The body of an office chair caster joins two 50 mm wheels to an upright stem and swings round it. Sizes are from the axle's centre, on the middle plane.

- Hold fast a steel axle, knurled over 12.2 mm, 8.3 mm across the crests.
- Stop the wheel hubs, 13.4 mm across, which end 6.8 mm from the middle plane. The treads start at 9 mm.
- Guide the greased stem, 20 mm ahead: 9.8 mm thick from 25 to 34.8 mm up, 9.3 mm below that, 9.1 mm near its tip at 6 mm. Its collar, 15 mm across, spans 35.5 to 38 mm up.
- Seat a 6 mm steel thrust ball, centred 3.8 mm up.
- Catch the stem's split spring ring against 200 N: 3 mm high, centred 16.5 mm up, 10.2 mm across free, 9.3 mm closed.
- Carry 500 N from stem to axle.
- Shield half the 15.5 mm treads from shoes.
- Stay within 60 mm of the stem's axis.
- 1,000,000 a year.

The load acts 20 mm from the stem, so the body must hold 500 N × 20 mm = 10 N·m. I give the stem two bearing lands, centred 18.5 mm apart, which take about 540 N each.

At this volume one PA6 moulding does everything, and nylon is its own bearing. Two slides part on the middle plane, a core forms the neck's pockets, and a pin the bore. The sleeve drops between the wheels, tied to the neck by eight ribs. The one toward the hood takes the stem's push at the upper land, so it is 2.5 mm thick at its top, not 1.1 mm.

A 3 mm web with ribs joins the hood to a boss 13 mm long, which grips the axle and stops the hubs. The hood clears the treads by over 2.5 mm.

A cone in the bore closes the spring ring, which opens into a groove 0.25 mm deep. Its 45° flanks let it strip off the pin.

CAD program (CadQuery, mm):

```python
"""Body."""

from math import cos, radians, sin, tan

import cadquery as cq

DRAFT, RIB_DRAFT, BORE_DRAFT = 1, 0.6, 0.5  # degrees: on walls, on thin ribs and the sleeve, and in bores
SLOPE, RIB_SLOPE, BORE_SLOPE = (tan(radians(angle)) for angle in (DRAFT, RIB_DRAFT, BORE_DRAFT))
PLAY = 0.2  # of the stem and the ball in their greased bores, on the diameter
HOOD_R, HOOD_EDGE_R, HOOD_HALF, HOOD_EDGE_ROUND = 30.4, 29.9, 18.9, 0.5
SEAM_H = 0.1  # the parting line along the hood
WELL_R = 27.7  # under the hood, beside the web
TAIL_Z, TAIL_CORNER = -4.3, 1.5
OFFSET = 20  # swivel axis ahead of the axle
NECK_R, NECK_TOP, NECK_WALL, NECK_BLEND, RIM_ROUND = 19.3, 31.3, 1.8, 2, 0.4
FOOT_R, FOOT_Z = 19, 8.5  # the neck ends in a ball about this height
NECK_RIBS, NECK_RIB_T, NECK_RIB_TOP, NECK_RIB_BLEND = 8, 1.1, 29, 2
BACK_RIB_T = 2.5  # the rib toward the hood takes the stem's side load
SLEEVE_R, SLEEVE_TOP, SLEEVE_ROUND = 7, 34.5, 0.6
SLEEVE_FOOT_Z = 5.5  # centre of the sleeve's round end
WALL = 2.3  # under the neck's pockets
WEB_T, ROOT_R = 3, 0.8
RIB_T, RIB_HALF, RIB_ANGLES = 2.2, 6, (30, 65, 105, 145)
BOSS_R, BOSS_HALF, BOSS_CHAMFER = 7, 6.5, 0.4
AXLE_BORE, LEAD_IN = 8, 0.6
UPPER_BORE, UPPER_LAND_Z, LOWER_BORE, BORE_FLOOR = 10, 25, 9.5, 5  # two bearing lands; the cone between them closes the retaining ring
CATCH_Z, CATCH_DEPTH, CATCH_W = 16.5, 0.25, 4.3  # groove for the retaining ring, above the lower land
COLLAR_Z = 38  # above the axle
PIVOT_L = 32
BALL_D = 6
CUP_DEPTH = 0.8
BALL_Z = COLLAR_Z - PIVOT_L + CUP_DEPTH - BALL_D / 2
SWIVEL_PLANE = cq.Plane.named("XZ", (OFFSET, 0, 0))


def neck_form(wall=0):
    """The neck as a solid with a ball foot, or the room inside its wall."""
    top, foot = NECK_TOP + NECK_BLEND, FOOT_R - wall
    flare = SLOPE * (NECK_TOP - FOOT_Z) if wall else NECK_R - FOOT_R
    return (
        cq.Workplane(SWIVEL_PLANE)
        .moveTo(0, top)
        .lineTo(foot + flare, top)
        .lineTo(foot, FOOT_Z)
        .radiusArc((0, FOOT_Z - foot), foot)
        .close()
        .revolve(360, (0, 0), (0, 1))
    )


def neck_ribs():
    """Drafted ribs round the swivel axis, whose tops blend into the sleeve."""
    top = NECK_RIB_TOP + NECK_RIB_BLEND
    ribs = cq.Workplane()
    for k in range(NECK_RIBS):
        tip = BACK_RIB_T if k == NECK_RIBS // 2 else NECK_RIB_T
        half_tip = tip / 2
        half_root = half_tip + RIB_SLOPE * (top - TAIL_Z)
        rib = (
            cq.Workplane("YZ")
            .polyline([(-half_root, TAIL_Z), (half_root, TAIL_Z), (half_tip, top), (-half_tip, top)])
            .close()
            .extrude(NECK_R)
            .rotate((0, 0, 0), (0, 0, 1), k * 360 / NECK_RIBS)
        )
        ribs = ribs.union(rib)
    inner = SLEEVE_R - 0.2
    blend = (
        cq.Workplane("XZ")
        .moveTo(inner, top)
        .radiusArc((inner + NECK_RIB_BLEND, NECK_RIB_TOP), -NECK_RIB_BLEND)
        .lineTo(inner + NECK_R, NECK_RIB_TOP)
        .lineTo(inner + NECK_R, NECK_RIB_TOP + NECK_R)
        .lineTo(inner, NECK_RIB_TOP + NECK_R)
        .close()
        .revolve(360, (0, 0), (0, 1))
    )
    return ribs.cut(blend).translate((OFFSET, 0, 0))


def neck_hollow():
    """The pockets between neck wall, hood and ribs."""
    floor, roof_r = TAIL_Z + WALL, WELL_R + WALL
    start = (roof_r * cos(radians(2 * DRAFT)), roof_r * sin(radians(2 * DRAFT)))
    below = cq.Workplane("XY", origin=(0, 0, floor)).rect(4 * HOOD_R, 4 * HOOD_R).extrude(-HOOD_R)
    roof = (
        cq.Workplane("XZ", origin=(0, NECK_R, 0))
        .moveTo(0, roof_r)
        .radiusArc(start, roof_r)
        .lineTo(roof_r + 0.2, TAIL_Z)
        .lineTo(0, TAIL_Z)
        .close()
        .extrude(2 * NECK_R)
    )
    return neck_form(NECK_WALL).cut(below).cut(roof).cut(neck_ribs())


def stem_bore():
    """Blind bore with a lead-in, two bearing lands, the ring's groove and the ball's seat."""
    upper, lower, seat = UPPER_BORE / 2, LOWER_BORE / 2, (BALL_D + PLAY) / 2
    low, high, mouth = CATCH_Z - CATCH_W / 2, CATCH_Z + CATCH_W / 2, SLEEVE_TOP - 2 * LEAD_IN
    bottom, equator = (0, BALL_Z - BALL_D / 2), (seat, BALL_Z + PLAY / 2)
    return (
        cq.Workplane(SWIVEL_PLANE)
        .moveTo(*bottom)
        .radiusArc(equator, -seat)
        .lineTo(seat + LEAD_IN, BORE_FLOOR)
        .lineTo(lower - BORE_SLOPE * (low - BORE_FLOOR), BORE_FLOOR)
        .lineTo(lower, low)
        .lineTo(lower + CATCH_DEPTH, low + CATCH_DEPTH)
        .lineTo(lower + CATCH_DEPTH, high - CATCH_DEPTH)
        .lineTo(lower, high)
        .lineTo(upper, UPPER_LAND_Z)
        .lineTo(upper + BORE_SLOPE * (mouth - UPPER_LAND_Z), mouth)
        .lineTo(upper + LEAD_IN, SLEEVE_TOP)
        .lineTo(0, SLEEVE_TOP)
        .close()
        .revolve(360, (0, 0), (0, 1))
    )


# Hood, crowned toward the parting line, and the neck that blends into it
hood = (
    cq.Workplane("XY")
    .polyline([(0, -HOOD_HALF), (HOOD_EDGE_R, -HOOD_HALF), (HOOD_R, 0), (HOOD_EDGE_R, HOOD_HALF), (0, HOOD_HALF)])
    .close()
    .revolve(360, (0, 0), (0, 1))
    .faces("<Y or >Y")
    .edges()
    .fillet(HOOD_EDGE_ROUND)
)
ahead = cq.Workplane("YZ", origin=(OFFSET, 0, 0)).rect(4 * HOOD_R, 4 * HOOD_R).extrude(HOOD_R)
above = cq.Workplane("XY", origin=(0, 0, NECK_TOP)).rect(4 * HOOD_R, 4 * HOOD_R).extrude(HOOD_R)
body = (
    hood.cut(ahead)
    .union(neck_form())
    .edges()
    .filter(lambda edge: edge.geomType() == "BSPLINE" and FOOT_Z < edge.Center().z < NECK_TOP)
    .fillet(NECK_BLEND)
    .cut(above)
    .cut(neck_hollow())
)
seam = (
    cq.Workplane("YZ")
    .polyline([(-2 * SEAM_H, HOOD_R - SEAM_H), (2 * SEAM_H, HOOD_R - SEAM_H), (0, HOOD_R + SEAM_H)])
    .close()
    .revolve(120, (0, 0), (-1, 0))
)
body = body.union(seam)

# A well for each wheel leaves the web between them
well = (
    cq.Workplane("XY")
    .polyline([(0, WEB_T / 2), (WELL_R, WEB_T / 2), (WELL_R + SLOPE * NECK_R, NECK_R + 1), (0, NECK_R + 1)])
    .close()
    .revolve(360, (0, 0), (0, 1))
    .faces("<Y")
    .edges()
    .fillet(ROOT_R)
)
body = body.cut(well).cut(well.mirror("XZ"))

# Ribs from the boss to the hood, and a flange along the lower edge
for angle in RIB_ANGLES:
    rib = (
        cq.Workplane("XZ")
        .transformed(rotate=(0, 0, angle))
        .rect(WELL_R + 1, RIB_T, centered=(False, True))
        .extrude(RIB_HALF, taper=DRAFT)
    )
    body = body.union(rib.mirror("XZ", union=True))
flange = (
    cq.Workplane("XZ")
    .moveTo(0, TAIL_Z + RIB_T / 2)
    .rect(2 * WELL_R + 1, RIB_T * 1.5)
    .extrude(RIB_HALF, taper=DRAFT)
)
body = body.union(flange.mirror("XZ", union=True))

# Drafted underside with the tail's round corners, and the rounded rim
corner = (HOOD_HALF - 0.3, TAIL_Z + SLOPE * HOOD_HALF)
underside = (
    cq.Workplane("YZ", origin=(-2 * HOOD_R, 0, 0))
    .polyline([(0, -2 * HOOD_R), (HOOD_R, -2 * HOOD_R), (HOOD_R, 0), (HOOD_HALF + 0.5, 0), corner, (0, TAIL_Z)])
    .close()
    .extrude(4 * HOOD_R)
    .edges(cq.selectors.NearestToPointSelector((0, *corner)))
    .fillet(TAIL_CORNER)
)
body = body.cut(underside.mirror("XZ", union=True)).faces(">Z").edges().fillet(RIM_ROUND)

# Sleeve for the stem, and boss for the axle
r = SLEEVE_R + RIB_SLOPE * (SLEEVE_TOP - SLEEVE_FOOT_Z)
sleeve = (
    cq.Workplane(SWIVEL_PLANE)
    .moveTo(0, SLEEVE_TOP)
    .lineTo(SLEEVE_R, SLEEVE_TOP)
    .lineTo(r, SLEEVE_FOOT_Z)
    .radiusArc((0, SLEEVE_FOOT_Z - r), r)
    .close()
    .revolve(360, (0, 0), (0, 1))
    .faces(">Z")
    .edges()
    .fillet(SLEEVE_ROUND)
)
boss = cq.Workplane("XZ").circle(BOSS_R).extrude(BOSS_HALF, taper=DRAFT).mirror("XZ", union=True)
axle = cq.Workplane("XZ", origin=(0, BOSS_HALF, 0)).circle(AXLE_BORE / 2).extrude(2 * BOSS_HALF)
body = (
    body.union(sleeve)
    .cut(stem_bore())
    .union(boss)
    .cut(axle)
    .edges("%CIRCLE")
    .filter(lambda edge: abs(edge.radius() - AXLE_BORE / 2) < 1e-4)
    .chamfer(BOSS_CHAMFER)
)

result = body
```
